- Needed: 400,000 a year, one shape for left and right.
- Closes a hollow rotor arm from above and covers its gears. Datum: fold axis x = 0, rotor shaft x = 68, heights from the floor.
- Lower half: joint at z 29, outline 12 mm wide; takes 1.4 mm screws from above at (24, 0) and (64.5, ±11.3). Its locating ribs rise 1.1 mm past the joint.
- Body above: 4.15 mm bore, 1.8 deep, from z 35.45. Its underside keeps that height to 11 mm from the fold axis, then rises to z 37, so the arm can fold under it.
- Gear on the shaft: 15 mm across, z 30 to 31.6, with a 3.8 mm hub up to z 35.
- Motor at x 59.41: 8 mm can, top at z 28.5, or 0.5 higher if long. Its 3.3 mm pinion fills z 29 to 32.5, on a shaft that ends at z 32.7. It must not climb out, and needs cooling air.
- Bearing riser: 17.2 mm flange standing at z 35, 1.4 mm screws at (68, ±4.8) that reach down to z 32.
- Detent spring at x 4.5: 2.4 mm across, from z 27.55, 6 mm long, 5 N.
- Two 0.7 mm leads leave at the fold end.
- Load: 15 N upward at x 58.7; the arm's lower pivot pin is centred at z 23.65.

This half is a lid that has to centre a bearing, so it is moulded in ABS and parted at the joint. A recess of 17.3 mm, 1 mm deep, locates the riser's flange, and two bosses inside take its screws clear of the gear.

The walls are mostly 1.1 mm, with 1 mm round and above the gear and up to 2 mm in the roof behind the riser. In a landing, 15 N at 58.7 mm is 880 N·mm. With the pivot pins 12.5 mm apart, this half's pin carries 70 N. At 4 mm across and 1.7 mm long it bends at about 10 MPa, which ABS stands.

Two posts come down beside the motor shaft and end at z 29.2. That leaves 0.7 mm over a nominal can, so a long one doesn't hold the halves apart. A spigot on a post under the roof centres the detent spring. The leads leave through a slot 3.6 mm wide at the root. Holes of 1.5 mm above the motor let in air from the rotor. Past the root the roof rises into a pad, which gives the middle screw's head a deep recess.

CAD program (CadQuery, mm):

```python
"""Front arm upper."""

from math import radians, tan
import cadquery as cq

wall = 1.1
draft = 1.0
play = 0.15
hub_screw = dict(d=1.4, pilot=1.1, free=1.6, recess=3.0, boss=3.2)  # arms and rotors
front = dict(length=68, seam=29, top=35.3, root_top=35.3, root_bottom=24.5, pad=(11.5, 33), screw=24, trunnion=(4, 1.7))
arm_width = 12
pad_width, pad_high = 12.8, 1.5
collar_width, collar_length = 14, 15
pod_upper_r = 10.3
pod_up = 7
pod_recess = 1
pod_screws = [(-3.5, 11.3), (-3.5, -11.3)]  # from the rotor shaft
pod_boss_d = 4.2
collar_holes = [(-12.2, 3), (-12.2, -3)]
pawl_size = (2.8, 2.4, 3.9)
pawl_track = 4.5
notch_depth = 0.7
detent_spring = dict(outer=2.4, fitted=6)  # 5 N on the pawl holds 40 mN m
module = 0.3
pinion_teeth = 9
wheel_teeth = 48
gear_centres = module * (pinion_teeth + wheel_teeth) / 2 + 0.04
motor_drop = 0.5
motor_float = 0.7  # room for a can up to 16.5 long and for the mouldings' tolerance
tower_d = 6
cover_r = 8.6
cover_screws = [(0, 4.8), (0, -4.8)]

arm = front


def lean(height, angle=draft):
    return abs(height) * tan(radians(angle))


def stack(plan, *levels):
    """An outline extruded through levels (z, inset): drafts and chamfers."""
    return cq.Workplane(obj=cq.Solid.makeLoft([plan(z, inset) for z, inset in levels], True))


def prism(x0, x1, y0, y1, z0, z1, angle=draft):
    """A rectangular extrusion that has its full size at z0 and narrows toward z1 by the draft."""
    width, length, slope = x1 - x0, y1 - y0, 2 * lean(z1 - z0, angle)
    return (
        cq.Workplane(origin=((x0 + x1) / 2, (y0 + y1) / 2, z0))
        .rect(width, length)
        .workplane(offset=z1 - z0)
        .rect(width - slope, length - slope)
        .loft(ruled=True)
    )


def turned(*profile):
    """A profile of (radius, z), revolved about Z."""
    return cq.Workplane("XZ").polyline(profile).close().revolve(360, (0, 0, 0), (0, 1, 0))


def post(d, z0, z1, angle=draft):
    """A boss or a hole that has its diameter at z0 and narrows toward z1."""
    return turned((0, z0), (d / 2, z0), (d / 2 - lean(z1 - z0, angle), z1), (0, z1))


def seat(d, z0, z1, lead=0.3):
    """A straight bore that opens at z0 with a lead-in."""
    way = 1 if z1 > z0 else -1
    return turned((0, z0), (d / 2 + lead * 0.6, z0), (d / 2, z0 + way * lead), (d / 2, z1), (0, z1))


def pilot(screw, z0, z1):
    """The hole for a thread-forming screw, which enters at z0."""
    way, r, taper = (1 if z1 > z0 else -1), screw["pilot"] / 2, lean(z1 - z0, 0.6) / 2
    return turned((0, z0), (screw["d"] / 2 + 0.03, z0), (r + taper, z0 + way * 0.3), (r - taper, z1), (0, z1))


def pin(d, z0, z1, lead=0.2):
    """A straight pin that stands at z0 and is chamfered at z1."""
    way = 1 if z1 > z0 else -1
    return turned((0, z0), (d / 2, z0), (d / 2, z1 - way * lead), (d / 2 - lead * 0.6, z1), (0, z1))


def on_pod(tool, points=((0, 0),)):
    """Copies of a tool at points measured from the rotor shaft."""
    return (
        cq.Workplane(origin=(arm["length"], 0, 0))
        .pushPoints(list(points))
        .eachpoint(lambda loc: tool.val().moved(loc))
    )


def beam_plan(z, inset):
    r, x1 = arm_width / 2 - inset, arm["length"] - 8 - inset
    return (
        cq.Workplane(origin=(0, 0, z))
        .moveTo(0, -r)
        .lineTo(x1, -r)
        .lineTo(x1, r)
        .lineTo(0, r)
        .threePointArc((-r, 0), (0, -r))
        .close()
        .val()
    )


def pad_plan(z, inset):
    """The raised pad is round at the end that faces the longer stretch of the arm."""
    x0, x1 = arm["pad"][0] + inset, arm["pad"][1] - inset
    y, r = pad_width / 2 - inset, 5.5 - inset
    return (
        cq.Workplane(origin=(0, 0, z))
        .moveTo(x0, -y)
        .lineTo(x1 - r, -y)
        .tangentArcPoint((x1, r - y), relative=False)
        .lineTo(x1, y - r)
        .tangentArcPoint((x1 - r, y), relative=False)
        .lineTo(x0, y)
        .close()
        .val()
    )


def collar_plan(z, inset):
    x0, x1 = arm["length"] - collar_length + inset, arm["length"] - 3 - inset
    y, r = collar_width / 2 - inset, max(0.8 - inset, 0.1)
    return (
        cq.Workplane(origin=(0, 0, z))
        .moveTo(x0 + r, -y)
        .lineTo(x1 - r, -y)
        .tangentArcPoint((x1, r - y), relative=False)
        .lineTo(x1, y - r)
        .tangentArcPoint((x1 - r, y), relative=False)
        .lineTo(x0 + r, y)
        .tangentArcPoint((x0, y - r), relative=False)
        .lineTo(x0, r - y)
        .tangentArcPoint((x0 + r, -y), relative=False)
        .close()
        .val()
    )


def upper_beam(inset=0.0):
    top = arm["top"] - inset
    return stack(beam_plan, (arm["seam"], inset), (top - 0.8, inset + lean(top - arm["seam"])), (top, inset + 0.9))


s, top = arm["seam"], arm["seam"] + pod_up
deck = top - pod_recess

half = (
    upper_beam()
    .union(stack(pad_plan, (s, 0), (arm["top"] - 0.3, 0.1), (arm["top"] + pad_high, 1.8)))
    .union(stack(collar_plan, (s, 0), (top - 0.6, 0.12), (top - 0.1, 0.6)))
    .union(on_pod(turned((0, s), (pod_upper_r, s), (pod_upper_r - 0.12, top - 0.5), (pod_upper_r - 0.6, top), (0, top))))
    .union(on_pod(post(pod_boss_d, s, s + wall), pod_screws))
    .cut(on_pod(post(hub_screw["free"], s, s + wall, 0), pod_screws))
)

# Lead channel, gear room and the recess for the riser's flange
pad_z0, pad_z1 = arm["top"] - wall - 0.3, arm["top"] + pad_high - wall
half = (
    half.cut(upper_beam(wall))
    .cut(stack(pad_plan, (pad_z0, 2.2), (pad_z1, 2.2 + lean(pad_z1 - pad_z0, 30))))
    .cut(stack(collar_plan, (s, wall), (deck - 1, wall + lean(deck - 1 - s))))
    .cut(on_pod(post(2 * (pod_upper_r - 1), s, deck - 1)))
    .cut(on_pod(seat(2 * cover_r + 0.1, top, deck)))
    .cut(on_pod(post(tower_d + 0.4, s, top, 0)))
    .union(on_pod(post(hub_screw["boss"] - 0.2, deck - 0.5, s + 3.2), cover_screws))
    .cut(on_pod(pilot(hub_screw, deck, s + 3), cover_screws))
)

# Posts that keep the motor in, with room for its tolerance
motor_posts = [(-gear_centres - 1.2, y) for y in (2.9, -2.9)]
half = half.union(on_pod(post(1.8, deck - 0.5, s - motor_drop + motor_float), motor_posts))
half = half.cut(on_pod(post(1.5, s + 1, top + 2, 0), collar_holes))

# Seat of the detent spring
spring_top = arm["root_bottom"] - play - notch_depth + pawl_size[2] + detent_spring["fitted"]
half = half.union(post(detent_spring["outer"] + 0.1, arm["top"] - 0.5, spring_top).translate((pawl_track, 0, 0)))
half = half.union(pin(1.4, spring_top, spring_top - 1.2, 0.4).translate((pawl_track, 0, 0)))

# Pivot pin
trunnion_d, trunnion_high = arm["trunnion"]
half = half.union(pin(trunnion_d, arm["root_top"] - 0.5, arm["root_top"] + trunnion_high, 0.3))

# The outline of a panel on both sides of the pad
panel_y = pad_width / 2 - 0.25
for x in (arm["pad"][0] + 1.2, arm["pad"][1] - 6.5):
    for y0, y1 in ((panel_y, panel_y + 1), (-panel_y - 1, -panel_y)):
        half = half.cut(prism(x - 0.25, x + 0.25, y0, y1, arm["top"] + 1, s, 0.6))

half = half.cut(prism(-arm_width, -3, -1.8, 1.8, s, s + 3.2, 3))  # way out for the leads

screw_at = (arm["screw"], 0, 0)
half = (
    half.union(post(hub_screw["recess"] + 2 * wall, arm["top"] + 1, s).translate(screw_at))
    .cut(post(hub_screw["recess"] + 0.2, arm["top"] + pad_high, s + wall).translate(screw_at))
    .cut(post(hub_screw["free"], s, s + wall, 0).translate(screw_at))
    .cut(post(1.5, s + 1, top + 2, 0).translate((arm["screw"] + 4, 0, 0)))
)

result = half
```
